Needed: a thin axle under the output gear of a micro servo. It guides the gear's lower end, carries a free-spinning gear and turns the position sensor. Distances are from the output gear's underside; mm.

- Upward, the output gear's socket: round, 1.320 to 1.324, for 2.1; then a moulded D, 1.24 across with its flat 0.385 from the axis, up to 4.0. The gear is hard and brittle.
- Downward: the free gear, bore 1.36, from 0.1 to 3.0, at up to 1,333 rpm.
- A bronze bush, bore 1.36, from 3.05 to 5.05, with 42 N sideways at stall.
- The sensor's floating plastic shaft, from 5.85 to 8.05. Its D socket is 1.2 across, with the flat 0.365 from the axis, on the same side as the other flat. Play here is lost accuracy.
- Greased; 30,000 a year.

Bending decides the material. With 42 N at the middle of the bush, 4.15 mm from the press seat, a 1.33 mm round sees 42 x 4.15 / 0.231 = about 750 MPa. Bearing steel at 58 HRC takes that, and it wears well in both bores with 0.03 mm of play.

The piece is 11.5 mm of wire, hardened and then ground to 1.326-1.330 mm. In the socket that is 0.002 to 0.010 mm tight, gentle enough for a brittle hub.

Full diameter would not enter the 1.24 mm D behind the seat. So the end is stepped down to 1.2 mm over 2 mm, with a flat that clocks it. The sensor needs the same section at the bottom, so both ends are alike. The spindle can go in either way up, and both flats are ground in one holding, which keeps them in line. Short tapers at the steps lead it into the press seat.

The part in CadQuery (millimetres):

```python
"""Output spindle. The output's lower journal and the axle of the free gear. One flat clocks it in the output gear, the other turns the potentiometer.

Z points up from the spindle's foot, which is 7.5 below the output gear's underside."""

import cadquery as cq

GEAR_PLAY = 0.03
SPINDLE_BORE = 1.36
SPINDLE_D = SPINDLE_BORE - GEAR_PLAY
SPINDLE_L = 11.5
SPINDLE_CHAMFER = 0.15
END_D, FLAT_L, FLAT_DEPTH = 1.2, 2.0, 0.3  # the same at both ends, which are stepped down to clear the socket's moulded D


def turned(points):
    """The solid of a half section, given as (radius, height)."""
    return cq.Workplane("XZ").polyline(points).close().revolve(360, (0, 0, 0), (0, 1, 0))


def spindle_profile():
    """The spindle's outside as (radius, height), from its foot to its top. A taper leads from each end into the press seat."""
    end_r = END_D / 2
    foot = [(end_r - SPINDLE_CHAMFER, 0), (end_r, SPINDLE_CHAMFER), (end_r, FLAT_L), (SPINDLE_D / 2, FLAT_L + SPINDLE_CHAMFER)]
    return [*foot, *((r, SPINDLE_L - z) for r, z in reversed(foot))]


flats = (
    cq.Workplane("XY")
    .pushPoints([(-SPINDLE_D / 2, 0, 0), (-SPINDLE_D / 2, 0, SPINDLE_L)])
    .box(2 * FLAT_DEPTH, SPINDLE_D, 2 * FLAT_L)
)
spindle = turned([(0, 0), *spindle_profile(), (0, SPINDLE_L)]).cut(flats)

result = spindle
```
